- Guides an overhead wire onto a truck's carbon contact strip when the truck comes in from the side.
- It continues the strip's carrier, a steel tube 60 mm high and 40 mm wide with 2 mm wall, which ends 1,200 mm from the collector's middle.
- The wire must still be caught 1,500 mm from the middle, and there it may lie up to 150 mm below the carrier's top.
- The wire presses with up to 235 N and slides both ways.
- The strip follows the wire on light springs, so every kilogram at its ends counts.
- Outdoors, and live at 1500 V.
- Eight on each truck, 800 a year.

The wire has to slide up without a step, so the horn is the carrier's own 60 × 40 × 2 mm tube, carried on at a slope. Both tubes are mitred at half the angle, and their top faces meet in a clean edge.

Over 300 mm outward the horn falls 170 mm, a slope of about 30°. That reaches 1,500 mm from the middle and gets under a wire 150 mm low.

At its root the wire's 235 N bends the tube with 70 N m, only about 11 MPa. The thin wall is therefore enough, and a horn weighs about 1 kg. A solid bar of that size would weigh about six times as much and slow the strip. In S355 it is sawn to 345 mm along its middle, which is 353 mm along its top, mitred at one end and square at the other, and welded on. On top the weld is ground flush, so that the wire meets no bead.

CAD program (CadQuery, mm):

```python
"""Strip horn. y runs outward from the collector's middle and z up; the carrier's top lies at z = 635."""

import cadquery as cq

X, Y = cq.Vector(1, 0, 0), cq.Vector(0, 1, 0)

HEAD_W = 3000
STRIP_HORN = (300, 170)
GUIDE_Z = (300, 385)
SHOE_SPRING = {"wire": 4.5, "outer": 45, "active_coils": 13, "free_length": 170, "fitted_length": 130}  # 192 N as fitted, 4.8 N/mm
SHOE_Z = GUIDE_Z[1] + SHOE_SPRING["fitted_length"]
SHOE_BUFFER = (60, 40)
HEAD_ARM_Z = SHOE_Z + SHOE_BUFFER[1]
STRIP_CARRIER = {"w": 60, "h": 40, "wall": 2, "r": 4}
STRIP_Z = HEAD_ARM_Z + 80

CARRIER_END = cq.Vector(0, HEAD_W / 2 - STRIP_HORN[0], STRIP_Z - STRIP_CARRIER["w"] / 2)
HORN_WAY = cq.Vector(0, STRIP_HORN[0], -STRIP_HORN[1])
across = X.cross(HORN_WAY)
start = Y + HORN_WAY.normalized()

w, h, wall, r = (STRIP_CARRIER[key] for key in ("w", "h", "wall", "r"))
length = HORN_WAY.Length
spare = max(w, h) + 10

outer = cq.Sketch().rect(w, h).vertices().fillet(r)
inner = cq.Sketch().rect(w - 2 * wall, h - 2 * wall).vertices().fillet(r - wall)

# The box section, square at its outer end
place = cq.Workplane(cq.Plane(CARRIER_END, across, HORN_WAY)).workplane(offset=-spare)
tube = place.placeSketch(outer).extrude(length + spare)
bore = place.placeSketch(inner).extrude(length + spare)

# The mitre against the strip carrier
mitre = cq.Workplane(cq.Plane(CARRIER_END, X, start)).rect(4 * spare, 4 * spare).extrude(-2 * spare)

result = tube.cut(bore).cut(mitre)
```
